A small extension spring returns each of the two lid latches in a benchtop gas chromatograph, and this part holds the spring's fixed end. It sits on the rear face of a sheet bulkhead: on the right-hand side, with x from the centre plane and z from the bench, two M3 screws come through from the front at x 58 and 72.5, z 355, and end 4 mm behind that face, while the spring, 5 mm across and of 0.7 mm wire, runs outward from x 49 at z 358, 8 mm behind the face. The left-hand side mirrors this, the spring pulls with about 9 N at full stroke, and 3,000 anchors are needed a year.

The spring lies 3 mm above the line of the screws, which would normally call for a left and a right bracket. I avoid that with two 2 mm holes in the upright, 3 mm to either side of the screw line. Turned half round for the other side, the bracket brings its second hole to the spring.

It is an L of 1 mm galvanised steel, punched and bent once, 14 mm wide with a 31 mm foot and a 13 mm upright. At the bend the pull gives 9 × 7.5 / (14 × 1² / 6) = 29 MPa, so thin sheet is enough.

The foot runs under the spring. With the hole 8 mm up, the spring clears the screws' ends by 8 − 2.5 − 4 = 1.5 mm.

The M3 threads are in the foot itself, so no nuts are needed. Drawn collars make them 2.1 mm long, about four turns, where the bare sheet would give two.

The part in CadQuery (millimetres):

```python
"""Spring anchor.

The origin lies on the bulkhead's rear face, at x 48 and z 355 of the product; here x runs outward and z to the rear.
BULKHEAD (the sheet's front face) and SPRING_Y are depths from a plane 3 mm ahead of the bulkhead.
"""

import cadquery as cq

SIDES = (1, -1)
T = 1
BULKHEAD = 3
COLLAR = {2: 0.8, 2.5: 1, 3: 1.1, 4: 1.2}  # height of tapped collars
ANCHOR_X, ANCHOR_SCREWS, SPRING_Y = 48, [(s * x, 355) for s in SIDES for x in (72.5, 58)], 12


def collars(body, size, points, t=T):
    """Tapped collars, drawn up out of the sheet from points on its far face."""
    sites = cq.Workplane("XY").pushPoints(points)
    height = t + COLLAR[size]
    return (
        body.union(sites.circle((size + t) / 2).extrude(height))
        .cut(sites.circle(size / 2).extrude(height))
    )


# A right-angle bend of radius T and its leg
part = (
    cq.Workplane("XZ")
    .moveTo(31, 0)
    .lineTo(2 * T, 0)
    .tangentArcPoint((0, 2 * T), relative=False)
    .lineTo(0, 13)
    .lineTo(T, 13)
    .lineTo(T, 2 * T)
    .tangentArcPoint((2 * T, T), relative=False)
    .lineTo(31, T)
    .close()
    .extrude(14 / 2, both=True)
)
part = collars(part, 3, [(x - ANCHOR_X, 0) for x, _ in ANCHOR_SCREWS if x > 0])
part = part.cut(
    cq.Workplane("YZ")
    .pushPoints([(s * 3, SPRING_Y - BULKHEAD - T) for s in SIDES])
    .circle(2 / 2)
    .extrude(T)
)

result = part
```
